Heat from a 125 W server processor must pass into a set of copper fins soldered above it, and this part spreads it between them. From the centre of the processor's 50 x 66 mm lid, four screws with 5 mm shoulders stand at (-34.5, -47), (-34.5, 0), (34.5, 0) and (34.5, 47) mm. The spring under each screw head is 9 mm across and presses down on the part with 244 N. Memory sockets begin 46.6 mm to either side, and an air baffle 55 mm toward the fans. The lid is the highest thing under the part. Air enters the server at up to 35 °C and, warmed by the drives and fans, reaches the fins at up to about 41 °C. The joint must not tarnish over years of service. Two are used per server, or 200,000 a year.

The heat enters through 33 cm² and must reach fins over a much larger area, so the base is copper. It measures 82 x 108 mm, inside the space between memory and baffle. It is blanked from 4 mm strip, then ground on the processor side to 3.9 mm, because a flat face keeps the grease film thin. Nickel plating stops tarnish and takes solder.

Straight through the plate, 125 W costs only about 0.4 K; the thickness serves spreading and stiffness. The two springs on each side press 9.5 mm outside the lid's edge. They bend the plate with 488 x 9.5 = 4,640 N mm, about 17 MPa over its 108 mm length, which is low for copper.

The four holes are 5.4 mm, leaving 0.2 mm round each shoulder, so the base can settle squarely on the lid. Corners have a 3 mm radius.

The model, in OpenSCAD:

```openscad
// Sink base.

$fn = 96;

SINK_W = 82;
SINK_L = 108;
SINK_BASE = 3.9;
SINK_HOLES = [[-34.5, -47], [-34.5, 0], [34.5, 0], [34.5, 47]];
CORNER_R = 3;
HOLE_D = 5.4;

linear_extrude(height = SINK_BASE)
    difference() {
        offset(r = CORNER_R)
            offset(delta = -CORNER_R)
                square([SINK_W, SINK_L], center = true);
        for (p = SINK_HOLES)
            translate(p)
                circle(d = HOLE_D);
    }
```
